Each aileron of a small outdoor aeroplane is worked by a servo through a short rod. One design serves both wings, 6,000 a year. Sizes in mm, from the servo arm's hole.

- Servo arm: 1.6 thick, hole 1.3; the rod passes through it and is held behind by a crimped stop, 2 long with a 1.2 bore.
- Aileron horn: 1.6 thick, in the same plane as the arm; its hole is 52.2 away.
- Clevis on the horn: tapped M1.4 × 0.3, from 5 to 12 short of its pin, in line with the horn's middle.
- Length must adjust by 2 each way.
- Load: 14 N push or pull at servo stall.
- Wet grass and dew.

A bent wire needs no separate joint at the servo: its own end is the pivot. Stainless spring steel of 1.2 mm fits the 1.3 mm hole and does not rust.

One end is hooked square through the arm and leaves room for the stop. The bend has a 2.4 mm radius and starts just outside the arm's face, so that only straight wire turns in the hole. That puts the wire 3.3 mm to one side, so it slants back and then runs straight for its last 10.5 mm, in line with the clevis.

The thread is rolled over 7 mm, and the tip stops 7 mm short of the clevis's pin. It can go 2 mm deeper before the tapping ends, or come out by 2 mm with 3 mm still engaged.

As a strut 52 mm long the wire buckles at about π² × 190,000 × 0.102 / 52.2² = 70 N, five times the load. The sideways offset adds 14 × 3.3 / 0.17 = 270 MPa, which spring temper bears.

The part in FreeCAD (millimetres):

```python
"""Aileron rod."""

import math
import FreeCAD as App
import Part
from FreeCAD import Vector

HORN_THICK = 1.6
ROD_D = 1.2
ROD_BEND = 2.4
KEEPER = 2
END_PLAY = 0.05
ROD_THREAD = 1.4
THREAD_LENGTH = 7
ROD_TIP = 7
ROD_CRANK = 17.5
LINKS = {"aileron": (0, -52, -4.5), "elevator": (0, -48, -17), "rudder": (-52, -72.5, 0)}  # servo arm from horn: along the control surface's hinge, then two distances square to it


def rod_y(d, y0, y1, x=0, z=0):
    return Part.makeCylinder(d / 2, y1 - y0, Vector(x, y0, z), Vector(0, 1, 0))


def pushrod_path(name):
    """The wire's corners in its own plane: x along the hinge, y from the servo's arm to the horn. It hooks through the arm, and its threaded end stands square to the hinge.

    For the aileron's rod the origin lies on the axis of the arm's hole, in the arm's face toward the stop. Only the rudder's rod, whose arm is offset along the hinge from its horn, pushes along its hook and has room there for a second stop."""
    along, ahead, low = LINKS[name]
    run = math.hypot(ahead, low)
    stand = HORN_THICK + END_PLAY + (KEEPER + ROD_BEND / 2 if along else ROD_BEND + 0.3)
    return [(along - END_PLAY - KEEPER - 0.8, 0), (along + stand, 0), (HORN_THICK / 2, run - ROD_CRANK), (HORN_THICK / 2, run - ROD_TIP)]


def bent_wire(points, d, radius):
    corners = [Vector(x, y, 0) for x, y in points]
    edges = []
    start = corners[0]
    for before, corner, after in zip(corners, corners[1:], corners[2:]):
        back = (before - corner).normalize()
        ahead = (after - corner).normalize()
        half = back.getAngle(ahead) / 2
        setback = radius / math.tan(half)
        bend_start = corner + back * setback
        bend_end = corner + ahead * setback
        bend_mid = corner + (back + ahead).normalize() * (radius / math.sin(half) - radius)
        edges.append(Part.LineSegment(start, bend_start).toShape())
        edges.append(Part.Arc(bend_start, bend_mid, bend_end).toShape())
        start = bend_end
    edges.append(Part.LineSegment(start, corners[-1]).toShape())
    path = Part.Wire(edges)
    profile = Part.Wire([Part.Circle(corners[0], corners[1] - corners[0], d / 2).toShape()])
    return path.makePipeShell([profile], True, False)


name = "aileron"

points = pushrod_path(name)
x, tip = points[-1]
rod = bent_wire(points, ROD_D, ROD_BEND)
rod = rod.fuse(rod_y(ROD_THREAD, tip - THREAD_LENGTH, tip, x)).removeSplitter()

result = rod
Part.show(result)
```
